Each end of a small ball-guided slider needs a cover that keeps two rows of loose 2 mm balls from rolling out. With the midpoint between its two M1.4 fixing screws as datum (screws 4.2 mm apart, one above the other), the ball centres lie 0.9 mm to the rear and 4.3 mm up and down. The walls of the rail's channel stand at 4.6 mm up and down and must not be touched. The slider's end face reaches 3 mm forward, 2.5 mm rearward and 4 mm up and down, less chamfers of 0.5 mm at the front and 0.3 mm above and below. Two sliders close to 2.4 mm from each other, so cover and screw heads, 0.5 mm high, share 1.2 mm on each. The balls only nudge it, in dry indoor air; 6,000 are needed a year, and one shape should fit both ends of a slider.

With hardly any load and 6,000 a year, this is a job for a small die. The plate is pierced, then blanked from 0.4 mm stainless 304 strip, tumbled and passivated. Plate and screw head together take 0.9 mm of the 1.2 mm available.

Two pointed ears do the work. They sit 0.9 mm behind the screw line, level with the balls. After their tips are rounded to 0.4 mm, they reach 4.5 mm from the middle: 0.2 mm past the ball centres, and 0.1 mm short of the channel's walls.

The rest is 4 mm wide and 7.2 mm high, inside the slider's end face. Upper and lower halves are mirror images, so the plate can be turned over to fit the other end. The 1.5 mm holes leave the M1.4 screws 0.1 mm of play.

The model, in build123d:

```python
"""Stop plate, lying flat: its origin is midway between the screw holes, on the face toward the slider; x runs to the rear, y up and down the slider's end, z away from the slider."""

from build123d import *

RACE_Y = -5.2
SLIDER_Y = -3.6
PLATE_SCREW_Y, PLATE_SCREW_PITCH = -2.5, 4.2
STOP_T, STOP_W, STOP_H, STOP_R = 0.4, 4, 7.2, 0.4
STOP_EAR_W, STOP_EAR_APEX, STOP_HOLE_D = 2, 4.7, 1.5


def stop_plate_corners():
    """Corners of the stop plate, anticlockwise; its two ears pass between the rail's lips, and reach past the balls' centres."""
    ear = RACE_Y - SLIDER_Y - PLATE_SCREW_Y
    slope = (STOP_EAR_APEX - STOP_H / 2) / (STOP_EAR_W / 2)
    upper = [(STOP_W / 2, STOP_EAR_APEX - slope * (STOP_W / 2 - ear)), (ear, STOP_EAR_APEX), (ear - STOP_EAR_W / 2, STOP_H / 2), (-STOP_W / 2, STOP_H / 2)]
    return upper + [(x, -y) for x, y in upper[::-1]]


with BuildPart() as plate:
    with BuildSketch() as blank:
        Polygon(*stop_plate_corners(), align=None)
        fillet(blank.vertices(), STOP_R)
        with GridLocations(0, PLATE_SCREW_PITCH, 1, 2):
            Circle(STOP_HOLE_D / 2, mode=Mode.SUBTRACT)
    extrude(amount=STOP_T)

result = plate.part
```
